Twelve of these insulate the coils of a 200 V motor from its teeth, so we need 144,000 a year.

The tooth is a steel block 11 mm wide and 64 mm long along the shaft. Measured outward from the shaft's axis, the room on it runs from 43 to 53.7 mm. The next teeth stand 30° to either side, and a 0.25 mm insulating sheet must slip between neighbouring coils. Past each end of the tooth there are 10 mm free.

The coil has 18 turns of wire, 1.6 mm over its enamel, wound on a machine before the piece is pushed onto the tooth from outside. The wire's start must get out from under the winding. The coil may reach 155 °C and is impregnated with hot-cured resin. Keep 0.8 mm of insulation between wire and steel.

Thin walls, 155 °C and a hot resin cure point to PPS with 40 % glass, injection moulded.

The barrel is 12.9 by 68.6 mm outside, with 2.2 mm corners so that the thick wire bends round them. Its hole starts at 11.1 by 64.3 mm and opens by 0.5° toward the inner end. That end meets the tooth first, so the taper guides it on and also releases the mould's core. The side wall stays just over 0.8 mm.

Between the cheeks there are about 8.8 mm: five turns, with the next layer nested half a turn over. Layers of 5, 5, 5 and 3 make the 18 and build up 5.8 mm. The cheeks are 82 mm long, 9 mm past each end of the tooth, which covers that build.

Each cheek stops 0.2 mm short of the line midway to the next tooth, so 0.4 mm is left for the sheet. A 2 mm slot in the inner cheek lets the wire's start out.

The part in build123d (millimetres):

```python
"""Coil bobbin."""

from math import radians, tan
from build123d import *

DRAFT = 1
SLOTS = 12
STACK = 64
TOOTH = 11
SLOT_FROM = 43
SLOT_TO = 53.7
HALF_SLOT = 180 / SLOTS
CHEEK, CHEEK_DRAFT, CHEEK_LONG, CHEEK_GAP, CHEEK_PLAY, START_SLOT = 0.8, 0.5, 82, 0.4, 0.05, 2
BARREL, BARREL_CORNER, BARREL_PLAY = (TOOTH + 1.9, STACK + 4.6), 2.2, (0.1, 0.3)
WINDING = ((43.95, 4.45), (47.6, 5.8), (52.75, 5.8))  # radius and build: nested layers of 5, 5, 5 and 3 turns, 1.6 over the enamel


def lean(length, angle=DRAFT):
    return length * tan(radians(angle))


def outline(points, plane=Plane.XY):
    """A closed sketch through points; a third number rounds that corner."""
    with BuildSketch(plane) as sketch:
        with BuildLine():
            Polyline(*[p[:2] for p in points], close=True)
        make_face()
        for radius in sorted({p[2] for p in points if len(p) > 2}):
            spots = [Vector(p[:2]) for p in points if p[2:] == (radius,)]
            fillet([v for v in sketch.vertices() if any((Vector(v) - s).length < 0.001 for s in spots)], radius)
    return sketch.sketch


def pads(z, x0, x1, y0, y1, corner, turns=(0,)):
    """Rounded rectangles at height z, one for each turn about the axis."""
    with BuildSketch(Plane.XY.offset(z)) as sketch:
        with Locations([Rot(Z=turn) * Pos((x0 + x1) / 2, (y0 + y1) / 2) for turn in turns]):
            RectangleRounded(x1 - x0, y1 - y0, corner)
    return sketch.sketch


CHEEK_IN, CHEEK_OUT = SLOT_FROM + CHEEK_PLAY, SLOT_TO - CHEEK_PLAY


def across_tooth(x, size, corner):
    with BuildSketch(Plane.YZ.offset(x)) as sketch:
        RectangleRounded(*size, corner)
    return sketch.sketch


def bobbin_cheek(back, way, build):
    """A cheek that reaches nearly to the slots' middles; it thins toward its edges for the mould's slides."""
    half = lean(min(back, back + way * CHEEK), HALF_SLOT) - CHEEK_GAP / 2
    edge, ridge = back + way * CHEEK, back + way * (CHEEK + lean(half, CHEEK_DRAFT))
    with BuildPart() as cheek:
        extrude(outline([(back, -half), (edge, -half), (ridge, 0), (edge, half), (back, half)]), CHEEK_LONG / 2, both=True)
        extrude(across_tooth(back, (2 * half, CHEEK_LONG), BARREL_CORNER + build), 2 * CHEEK, both=True, mode=Mode.INTERSECT)
    return cheek.part


def bobbin_bore():
    with BuildPart() as bore:
        extrude(across_tooth(CHEEK_OUT, (TOOTH + BARREL_PLAY[0], STACK + BARREL_PLAY[1]), 0.1), CHEEK_OUT - CHEEK_IN, dir=(-1, 0, 0), taper=-CHEEK_DRAFT)
        # the wire's start leaves by a slot in the inner cheek
        extrude(pads(BARREL[1] / 2, CHEEK_IN - 1, CHEEK_IN + CHEEK + 0.5, -START_SLOT / 2, START_SLOT / 2, 0.1), (CHEEK_LONG - BARREL[1]) / 2)
    return bore.part


with BuildPart() as bobbin:
    extrude(across_tooth(CHEEK_IN, BARREL, BARREL_CORNER), CHEEK_OUT - CHEEK_IN)
    add([bobbin_cheek(CHEEK_IN, 1, WINDING[0][1]), bobbin_cheek(CHEEK_OUT, -1, WINDING[-1][1])])
    add(bobbin_bore(), mode=Mode.SUBTRACT)

result = bobbin.part
```
